A spring unit takes the weight off a robot's shoulder. Its case rocks on two pins and holds the springs. Datum: the pins' axis; z runs forward along the spring axis, in mm.

The outer spring and the piston behind it are 240 across. The piston's rear edge comes back to z -181. The springs push forward on a cap with a 254 pilot, whose face meets the case at z 275. That cap has twelve holes for M8 on a 272 circle.

Each side carries a needle bearing, 62 outside and 22 wide, and a thrust washer 2 thick. The pins' shoulders stand 150.3 either side of the middle.

The springs push with up to 39 kN and are always loaded. Fitters must be able to hold that load off the pins while they change them. The case hangs nearly level, in dusty halls, and water must not collect in it. We build 400 a year.

The force runs from the cap through the barrel's front half to the two pins. Between them the barrel is at least 13 mm thick, and 39 kN over its 11,000 mm² are under 4 MPa. Casting sets the wall, not strength: 11 mm behind the pins, and a 16 mm collar where the bosses join.

Ductile iron, sand cast lying round one core, makes barrel, back and bosses in one piece. The core's rear support leaves a 30 mm hole in the back, which a rubber plug closes against dust. The room is 260 mm across, 10 mm clear of the spring all round, and ends at z -188, 7 mm behind the piston. From z 240 to the cap's seat it narrows to 248 mm, and there the spring has 4 mm a side. It stays as cast. Only the cap's seat, the bosses and the holes are machined.

The bosses end at 148, so the washers leave 0.3 mm of play a side. The mouth is thickened to 290 mm outside for the M8 threads.

Two M12 threads in the back take jacking screws, which push on the piston and hold the springs. A 6 mm hole underneath drains the case and lets it breathe.

The model, in OpenSCAD:

```openscad
// Balancer case.

$fn = 96;
CASE_FN = 240;  // facets of the large turned faces
eps = 0.2;

STOCK = 3;  // machining stock on castings
LEAD = 0.5;  // lead-in chamfer
GRIP = 0.012;
CASE_D = 286;
CASE_BORE = 254;
CASE_BACK = -200;
CASE_FRONT = 275;
CAP_PCD = 272;
BOSS_Y = 148;
CASE_STEP = 2;  // the barrel is slimmer behind the collar that carries the trunnions
NEEDLE_D = 62;

function unit(v) = v / norm(v);
function xy(p) = [p[0], p[1]];

// The points of one corner, rounded if it has a radius.
function corner(before, p, after) =
    len(p) < 3 ? [p] :
    let (
        here = xy(p), r = p[2],
        u = unit(xy(before) - here),
        v = unit(xy(after) - here),
        half = acos(u * v) / 2,
        centre = here + unit(u + v) * r / sin(half),
        start = here + u * r / tan(half) - centre,
        a = atan2(start[1], start[0]),
        sweep = -sign(cross(u, v)) * (180 - 2 * half),
        steps = ceil(abs(sweep) / 4)
    )
    [for (i = [0 : steps]) centre + r * [cos(a + sweep * i / steps), sin(a + sweep * i / steps)]];

// An outline through corners [x, y] or [x, y, radius].
function outline(points) =
    let (n = len(points))
    [for (k = [0 : n - 1])
        each corner(points[(k + n - 1) % n], points[k], points[(k + 1) % n])];

// Revolves a profile of [radius, z] about z.
module spun(profile) {
    rotate_extrude($fn = CASE_FN)
        polygon(outline(profile));
}

// Turns z to +Y (side = 1) or -Y (side = -1).
module facing_y(side) {
    rotate([-90 * side, 0, 0])
        children();
}

// A drilled hole down from z = 0; above: metal over the mouth.
module drilled(d, depth, above = 0) {
    translate([0, 0, -depth])
        cylinder(d = d, h = depth + above + eps);
    translate([0, 0, -depth - d / 2 * tan(20)])
        cylinder(r1 = 0, r2 = d / 2, h = d / 2 * tan(20) + 0.001);
}

// A tapped hole at its thread's full diameter, with the tapping drill below.
module tapped(d, pitch, depth, above = 0) {
    drill = round((d - pitch + 0.01) * 10) / 10;
    full = depth + 2.5 * pitch;
    rotate_extrude()
        polygon([
            [0, above + eps], [d / 2, above + eps],
            [d / 2, -depth], [drill / 2, -depth],
            [drill / 2, -full], [0, -full - drill / 2 * tan(20)]
        ]);
}

CAP_SCREWS = [15 : 30 : 345];
JACKING_HOLES = [-50, 50];
CORE_HOLE = 30;
CASE_ROOM = [
    [0, CASE_BACK + 12],
    [CASE_BORE / 2 + 3, CASE_BACK + 12, 12],
    [CASE_BORE / 2 + 3, CASE_FRONT - 55],
    [CASE_BORE / 2 - STOCK, CASE_FRONT - 35],
    [CASE_BORE / 2 - STOCK, CASE_FRONT + STOCK + eps],
    [0, CASE_FRONT + STOCK + eps]
];

module balancer_case_cuts() {
    // cap face
    translate([0, 0, CASE_FRONT])
        cylinder(d = CASE_D + 12, h = STOCK + eps, $fn = CASE_FN);

    // cap seat
    translate([0, 0, CASE_FRONT - 6])
        cylinder(d = CASE_BORE, h = 6 + eps, $fn = CASE_FN);

    // cap screws
    for (a = CAP_SCREWS)
        rotate([0, 0, a])
            translate([CAP_PCD / 2, 0, CASE_FRONT])
                tapped(8, 1.25, 23);

    // jacking holes: two screws here take the springs' load off the pins
    for (y = JACKING_HOLES)
        translate([0, y, CASE_BACK - 6])
            rotate([180, 0, 0])
                tapped(12, 1.75, 23, 1);

    // drain, on the underside; the case also breathes through it
    translate([CASE_D / 2 - CASE_STEP, 0, CASE_BACK + 32])
        rotate([0, 90, 0])
            drilled(6, 14);

    for (side = [-1, 1])
        facing_y(side) {
            // boss face
            translate([0, 0, BOSS_Y])
                cylinder(d = 100, h = STOCK + eps);

            // bearing seat
            r = (NEEDLE_D - GRIP) / 2;
            translate([0, 0, BOSS_Y - 24])
                spun([
                    [0, 0], [r, 0], [r, 24 - LEAD], [r + LEAD, 24],
                    [r + LEAD, 24 + eps], [0, 24 + eps]
                ]);
        }
}

module balancer_case_outside() {
    r = CASE_D / 2;
    spun([
        [0, CASE_BACK - 9],
        [r - CASE_STEP, CASE_BACK, 18],
        [r - CASE_STEP, -58, 3],
        [r + 3, -55, 2],
        [r + 3, 54],
        [r, 62],
        [r, CASE_FRONT - 50],
        [r + 2, CASE_FRONT - 40],
        [r + 2, CASE_FRONT + STOCK],
        [0, CASE_FRONT + STOCK]
    ]);
    for (side = [-1, 1])
        facing_y(side)
            translate([0, 0, 120])
                cylinder(r1 = 52, r2 = 45, h = BOSS_Y + STOCK - 120, $fn = CASE_FN);
}

module balancer_case_casting() {
    difference() {
        balancer_case_outside();
        spun(CASE_ROOM);
        translate([0, 0, CASE_BACK - 10])
            cylinder(d = CORE_HOLE, h = 30);
    }
}

difference() {
    balancer_case_casting();
    balancer_case_cuts();
}
```
